This plate joins the three moving rods of an air cylinder and carries the customer's tool. Datum: centre of the face toward the cylinder; z toward the tool.
- Two 16 mm guide rods at 43 mm each side, ends at z = 2 mm, M10 threads; they must stand square and without play. Their bolts have heads 19 mm wide and 5 mm high.
- One 16 mm piston rod in the middle, end at z = 1 mm, M8 thread, bolt head 13 x 5 mm; it must be free to find its own centre.
- Tool face at z = 12 mm, with nothing standing above it. Tool screws: four M8 at 104 x 30 mm. Dowels: 4 mm, 25 mm each side.
- Stops put 4.1 kN between the piston rod and the tool's screws.
- Stay within 27 mm above and below the centre, and 120 mm wide.
- Factory air, −10 to 60 °C; 6,000 a year.

The stop load bends the plate across the 104 mm between tool screws. In S235, 44 mm high and 12 mm thick, the weakest section is at the centre counterbore, where 26 mm of full depth remains: 4,100 × 104 / 4 / 624 = 171 MPa, under the 235 MPa yield. Aluminium would bend three times as far.

It is milled from flat bar, 118 mm long, and nickel plated against rust. Guide rod seats are 2 mm deep and cut 0.02 mm large, so that plating brings them to 16 H7. The piston rod's seat is 16.3 mm and its bolt hole 9 mm, which lets that rod settle before it is clamped.

Counterbores 5.5 mm deep sink all three heads 0.5 mm below the tool face. One dowel hole is round and the other a slot, so small errors in the tool's pin spacing don't jam it.

CAD program (CadQuery, mm):

```python
"""Plate. Origin: the middle of the rear face; the tool face is at z = PLATE_T."""

import math
import cadquery as cq

ROD = 16  # piston rod and guide rods
GUIDE_Y = 43
EDGE, MOUTH = 0.5, 0.3  # chamfers of the plate's four corners; chamfers of its other edges and of the holes
M8 = (8, 1.25, 6.8)
POINT = 140  # carbide drills
NICKEL = 0.01
DOWEL_D, DOWEL_DEPTH, DOWEL_SLOT, DOWEL_Y = 4, 6, 4.5, 25  # H7 for ISO 8734 pins
DOWEL_PILOT, DOWEL_DRILL = 3.8, 6.6
PLATE_W, PLATE_H, PLATE_T = 118, 44, 12
PLATE_PITCH = (104, 30)  # M8 for the tool
GUIDE_SEAT_D, GUIDE_SEAT = ROD + 2 * NICKEL, 2  # 16 H7 once plated
GUIDE_HOLE, GUIDE_CB = 11, 21
CENTRE_SEAT_D, CENTRE_SEAT, CENTRE_HOLE, CENTRE_CB = 16.3, 1, 9, 18  # loose, so that the piston rod aligns
PLATE_CB_DEPTH = 5.5


def tan(degrees):
    return math.tan(math.radians(degrees))


guides = [(-GUIDE_Y, 0), (GUIDE_Y, 0)]

plate = (
    cq.Workplane("XY")
    .box(PLATE_W, PLATE_H, PLATE_T, centered=(True, True, False))
    .edges("|Z")
    .chamfer(EDGE)
    .faces(">Z")
    .workplane(origin=(0, 0, PLATE_T))
    .cboreHole(CENTRE_HOLE, CENTRE_CB, PLATE_CB_DEPTH)
    .pushPoints(guides)
    .cboreHole(GUIDE_HOLE, GUIDE_CB, PLATE_CB_DEPTH)
    .rarray(*PLATE_PITCH, 2, 2)
    .hole(M8[0])
)

# a reamed hole at -x and a slot at +x
dowel_hole = (
    cq.Workplane("XZ", origin=(-DOWEL_Y, 0, PLATE_T))
    .polyline(
        [
            (0, 0),
            ((DOWEL_D + NICKEL) / 2, 0),
            ((DOWEL_D + NICKEL) / 2, -DOWEL_DEPTH),
            (DOWEL_PILOT / 2, -DOWEL_DEPTH),
            (DOWEL_PILOT / 2, -DOWEL_DRILL),
            (0, -DOWEL_DRILL - DOWEL_PILOT / 2 / tan(POINT / 2)),
        ]
    )
    .close()
    .revolve(360, (0, 0, 0), (0, 1, 0))
)
dowel_slot = (
    cq.Workplane("XY", origin=(DOWEL_Y, 0, PLATE_T))
    .slot2D(DOWEL_SLOT, DOWEL_D + NICKEL)
    .extrude(-DOWEL_DEPTH)
)
plate = plate.cut(dowel_hole).cut(dowel_slot)

# rod seats
plate = (
    plate.faces("<Z")
    .workplane(origin=(0, 0, 0))
    .hole(CENTRE_SEAT_D, CENTRE_SEAT)
    .pushPoints(guides)
    .hole(GUIDE_SEAT_D, GUIDE_SEAT)
)

# the rims of both faces and the mouths of all holes
result = plate.faces("<Z or >Z").edges().chamfer(MOUTH)
```
